This is the sliding seal of a hand pump's plunger, in a bored iron barrel of 76.2 mm. It must hold water above it on the lifting stroke, at up to 0.075 MPa, and let the plunger down easily on the return. Measured on the plunger's axis, it is clamped on a flange 71 mm across, round a 47.6 mm land, by a ring of 62 mm outside diameter that closes to 3.2 mm above the flange. The stroke is 104 mm and the plunger rocks by about 3 degrees. Sand gets in, the pump may dry out between visits, and owners replace the seal themselves. Yearly need: 4,000, plus spares.

Rocking and sand rule out a close, stiff seal, so I use a leather cup with its lip upward. Water above spreads the lip against the bore when lifting, and the lip yields on the way down. After a dry spell, priming water swells it again.

The leather is 4 mm thick, which the clamp squeezes by 0.8 mm. The cup is 17 mm high. Its wall flares from 74.6 mm at the heel to 77.8 mm at the lip, so the lip starts with 0.8 mm of press all round while the heel stays clear of the bore. A 7 mm outer radius at the heel lets the leather be drawn without a sharp fold.

The 48 mm hole centres on the land. The blank is soaked, drawn over a form and dried there; then the lip is trimmed and the centre cut out.

The model, in FreeCAD:

```python
"""Cup leather."""

import FreeCAD as App
import Part
from FreeCAD import Vector

IN = 25.4
LEATHER, SQUEEZE = 4, 0.8  # drawn at full thickness, so it overlaps the ring that squeezes it
CUP_H, CUP_HEEL, CUP_HOLE, CUP_FLARE = 17, 7, 48, SQUEEZE
BORE = 3 * IN  # for a stock 3 inch cup leather

r0, r1 = BORE / 2 - CUP_FLARE, BORE / 2 + CUP_FLARE
r_in = r0 - LEATHER + (r1 - r0) * LEATHER / CUP_H
profile = Part.makePolygon([
    Vector(CUP_HOLE / 2, 0, 0),
    Vector(r0, 0, 0),
    Vector(r1, 0, CUP_H),
    Vector(r1 - LEATHER, 0, CUP_H),
    Vector(r_in, 0, LEATHER),
    Vector(CUP_HOLE / 2, 0, LEATHER),
    Vector(CUP_HOLE / 2, 0, 0),
])
cup = Part.Face(profile).revolve(Vector(0, 0, 0), Vector(0, 0, 1), 360)


def circles(shape, radius):
    return [e for e in shape.Edges
            if isinstance(e.Curve, Part.Circle) and abs(e.Curve.Radius - radius) < 1e-4]


# the heel, inside and then outside
cup = cup.makeFillet(CUP_HEEL - LEATHER, circles(cup, r_in))
cup = cup.makeFillet(CUP_HEEL, circles(cup, r0))

result = cup
Part.show(result)
```
